- Clamps a small limit switch to a shelf in a delivery robot, at the position where a fitter has set it.
- Stack from above: switch body 6.4 mm thick, then an aluminium shelf 3 mm thick. This part lies under the shelf.
- Two M2 x 12 screws come down through the switch, 9.5 mm apart.
- The shelf's holes are 3.6 mm wide, so that the switch can move 0.8 mm any way before it is tightened.
- One hand holds the switch from above, and there is little room for a spanner below.
- Load: a few newtons from the switch lever.
- 6,000 a year, indoors.

Loose M2 nuts would need holding one by one, and would bear on one side only where a screw stands off-centre in its 3.6 mm hole. A single plate with both threads can't turn once both screws have caught, and it moves along with the switch.

It measures 22 x 12 mm. That covers both wide holes with the switch anywhere in its range, and is large enough to hold in the fingers.

The screws have 12 - 6.4 - 3 = 2.6 mm left below the shelf. A 3 mm plate uses all of it, which is six turns of M2, and no tip sticks out.

Mild steel is laser-cut, tapped at the 9.5 mm pitch, tumbled and zinc-plated. The corners have a 2 mm radius.

The part in build123d (millimetres):

```python
"""Nut plate."""

from build123d import *

PLATE_T = 3
SWITCH_HOLES = [(-4.75, 0), (4.75, 0)]


def oblong(length, width, corner):
    with BuildSketch() as outline:
        RectangleRounded(length, width, corner)
    return outline.sketch


outline = oblong(22, 12, 2)
thickness = PLATE_T
holes = [(2, SWITCH_HOLES)]

with BuildPart() as part:
    with BuildSketch():
        add(outline)
        for d, centres in holes:
            with Locations(*[c[:2] for c in centres]):
                Circle(d / 2, mode=Mode.SUBTRACT)
    extrude(amount=thickness)

result = part.part
```
